- Job: keeps the turning locking ring of a surveying instrument's levelling base from dropping out below.
- Datum: the base's vertical axis.
- Body above: a flat round face, 36 mm across, with three M2.5 threads equally spaced at 14.8 mm radius.
- Locking ring: bore 36.3 mm, 2 mm thick. It turns 4.2 degrees round that face and rests on this part when the lock is open.
- Load: a wave spring presses the open ring down with about 220 N.
- Three studs, 11 mm across, pass at 30 mm radius; their inner edges are at 24.5 mm.
- A sight line 8 mm across runs down the axis and must stay open.
- Rain and grit reach it from below.
- 2,000 a year.

The part has to reach under a ring with a 36.3 mm bore, yet stay inside studs that begin at 24.5 mm radius. A flat washer of 46 mm does both: it carries the ring on a band 4.8 mm wide and clears the studs by 1.5 mm.

Each screw takes a third of 220 N, at worst from a ring that bears on the outer edge all round. The weakest section runs radially through a screw hole, with 9.1 mm of metal left. From there to the middle of the next gap hangs a sixth of the load, 36.7 N, centred 11.0 mm to the side of the screw and 4.2 mm further out. That bends the section with 36.7 x (11.0 + 4.2 x tan 30°) = 490 N mm, so a 1.5 mm sheet sees 6 x 490 / (9.1 x 1.5²) = 144 MPa. Stainless 304 yields at about 205 MPa, so it holds with a factor of 1.4, and it needs no coating in the wet.

The 22 mm bore leaves the sight line free and 2.3 mm of metal inside the 2.9 mm screw holes. Everything lies in one plane, so the piece is laser-cut and tumbled, with no tool to pay for.

The part in CadQuery (millimetres):

```python
"""Lock cover."""

import cadquery as cq

CLEARANCE = {2: 2.4, 2.5: 2.9, 3: 3.4, 4: 4.5, 6: 6.6}  # ISO 273 medium
FOOT_ANGLE = 15

result = (
    cq.Workplane("XY")
    .circle(46 / 2)
    .circle(22 / 2)
    .extrude(1.5)
    .cut(
        cq.Workplane("XY")
        .polarArray(14.8, FOOT_ANGLE + 60, 360, 3)
        .circle(CLEARANCE[2.5] / 2)
        .extrude(1.5)
    )
)
```
